- Keeps posts and chair legs off the plastic nose of a 36 kg wheeled robot.
- It mounts on the steel body's front face, which slopes up and forward at 30 degrees to the floor. There are three M4 threads in a level row, 50 mm apart.
- Datum: the middle thread, at the outer face, 138 mm above the floor.
- The nose above: its underside is 20 mm over the datum from 31 mm ahead, and its tip is 67 mm ahead and 58 mm up. It is 322 mm wide, and 228 at the tip.
- A round stone pushed by the robot comes as near as 113 mm ahead of the datum. Don't touch it.
- The front tyres' inner faces are 200 mm each side.
- Load: the wheels can press the robot against an obstacle with 300 N, spread over the front edge. A narrow post may bend the piece but mustn't reach the nose.
- Hands will touch it. Three a year.

The piece must start on a 30 degree slope, pass under the nose and end ahead of it. Two bends in one sheet do that, so it is laser cut and folded from 3 mm aluminium 5052.

The seat is 140 mm wide and takes the three screws. A 30 degree bend levels the sheet into a shelf whose top lies 13 mm over the datum, nearly 7 under the nose. A second bend turns a 23 mm lip down by 60 degrees. Its edge stands 106 mm ahead: 39 beyond the nose, and 7 to 8 short of the stone.

The shelf's wings keep posts off the nose's sides. Their front edge stands 75 mm ahead of the datum, 8 beyond the nose's tip. Their ends are 165 mm each side: 4 beyond the nose, and 35 short of the tyres. Wings 4 mm behind the tip and 9 short of the sides would let a post over 90 mm off centre touch the nose. The full 300 N on a wing's end gives about 40 MPa beside its window, so the wing holds.

The lip has no slot. 300 N along its edge, 21 mm below the shelf, gives about 35 MPa in the 124 mm of sheet between the shelf's slots, and 5052-H32 yields at 160 to 195. The full force of a post at the lip's middle spreads over some 46 mm of its root and gives about 90 MPa. At a corner it has half that width: about 175 MPa, which may bend the lip for good, but the shelf behind it still ends 22 mm ahead of the nose. A long slot would leave a 6 mm strip under it, and even the spread load is too much for that: 2.4 N/mm on its 92 mm gives about 210 MPa.

Hands will touch the laser-cut edges, so the blank is brushed before it is folded, which breaks them all by 0.3 mm. The model leaves this out at the screw holes and on the short edges across the bends.

The model, in build123d:

```python
"""Bumper. The origin is on the floor under the robot's middle; the robot faces -y, z is up, and the brief's datum is at (0, -201, 138). The tub is the steel body."""

from build123d import *

BELLY = 115
TUB_FLOOR = 160
TUB_SLOPE = 30
TUB_T = 2
BUMPER_T, BUMPER_FRONT = 3, -296
EDGE_BREAK = 0.3  # on the cut edges that a hand meets
BUMPER_SCREWS = [(x, 45) for x in (-50, 0, 50)]  # across and up the tub's slope
CLEAR = {1.6: 1.8, 2: 2.4, 2.5: 2.9, 3: 3.4, 4: 4.5, 5: 5.5, 6: 6.6}
DOWN = (Align.CENTER, Align.CENTER, Align.MAX)


def outline(points, plane=Plane.XY):
    """A sketch through the points; a corner with a third number is rounded by it."""
    with BuildSketch(plane) as sketch:
        with BuildLine():
            Polyline(*[p[:2] for p in points], close=True)
        make_face()
        for u, v, radius in (p for p in points if len(p) > 2):
            fillet(sketch.vertices().sort_by_distance((u, v, 0))[0], radius)
    return sketch.sketch


def both_sides(half):
    return half + [(-p[0], *p[1:]) for p in half[::-1]]


def prism(points, plane, depth, mode=Mode.ADD):
    extrude(outline(points, plane), depth, dir=plane.z_dir, mode=mode)


def bore(d, depth):
    Cylinder(d / 2, depth, align=DOWN, mode=Mode.SUBTRACT)


def after_bend(sheet, a, b, angle, t):
    """The axis of a bend of inside radius t on the edge a to b (the sheet lies on its left), and the plane beyond it, whose x runs from b to a."""
    start, end = sheet.from_local_coords(a), sheet.from_local_coords(b)
    axis = Axis(end + sheet.z_dir * (2 * t if angle > 0 else -t), start - end)
    return axis, Plane(Location(axis.position) * Location((0, 0, 0), axis.direction, angle) * Location(-axis.position) * Plane(end, start - end, sheet.z_dir).location)


def bend(sheet, a, b, angle, t):
    axis, beyond = after_bend(sheet, a, b, angle, t)
    edge = Face(Wire.make_polygon([sheet.from_local_coords((*p, z)) for p, z in ((a, 0), (b, 0), (b, t), (a, t))]))
    revolve(edge, axis if angle > 0 else axis.reverse(), abs(angle))
    return beyond


def brushed(sheet, t):
    """A sheet piece with the cut edges of its flats broken; those of screw holes and across bends are drawn sharp."""
    flats = [face for face in sheet.faces().filter_by(GeomType.PLANE) if 2 * face.area / face.outer_wire().length > t]
    burrs = []
    for face in flats:
        normal = face.normal_at()
        for edge in face.edges():
            middle, across = edge @ 0.5, (edge % 0.5).cross(normal)
            folded = all(sheet.is_inside(middle + way * EDGE_BREAK - normal * t / 2) for way in (across, -across))
            if not (folded or edge.is_closed):
                with BuildSketch(Plane(edge @ 0, normal, edge % 0)) as burr:
                    RegularPolygon(EDGE_BREAK, 4)
                burrs.append(Solid.sweep(burr.sketch.face(), edge))
    with BuildPart() as piece:
        add(sheet)
        add(burrs, mode=Mode.SUBTRACT)
    return piece.part


FLOOR = Plane.XY.offset(BELLY)
FRONT_SLOPE = after_bend(FLOOR, (0, -TUB_FLOOR), (1, -TUB_FLOOR), TUB_SLOPE, TUB_T)[1]
FRONT_SLOPE = Plane(FRONT_SLOPE.from_local_coords((1, 0)), FRONT_SLOPE.x_dir, FRONT_SLOPE.z_dir)  # outside of the front slope: y up it, z into the tub

t, root, knee = BUMPER_T, 70, 70
seat = FRONT_SLOPE.offset(-t)
with BuildPart() as bumper:
    prism(both_sides([(root, 30, 5), (root, knee)]), seat, t)
    shelf = bend(seat, (root, knee), (-root, knee), -TUB_SLOPE, t)
    reach = shelf.origin.Y - BUMPER_FRONT - 2 * t
    prism([(x + root, *rest) for x, *rest in both_sides([(root, 0), (root, 12), (165, 14, 4), (165, reach - 14, 6), (96, reach - 14, 8), (root, reach - 4), (root, reach)])], shelf, t)
    for s in (-1, 1):
        prism([(root + s * 97, 31, 2), (root + s * 75, reach - 15, 2), (root + s * 75, 31, 2)], shelf, t, Mode.SUBTRACT)
        prism([(root + s * 70, 36, 2), (root + s * 70, reach - 12, 2), (root + s * 62, reach - 8, 2), (root + s * 62, 40, 2)], shelf, t, Mode.SUBTRACT)
    lip = bend(shelf, (2 * root, reach), (0, reach), -60, t)
    prism([(0, 0), (2 * root, 0), (2 * root - 7, 23, 3), (7, 23, 3)], lip, t)
    with Locations(*[FRONT_SLOPE.location * Pos(*p) for p in BUMPER_SCREWS]):
        bore(CLEAR[4], t)

result = brushed(bumper.part, t)
```
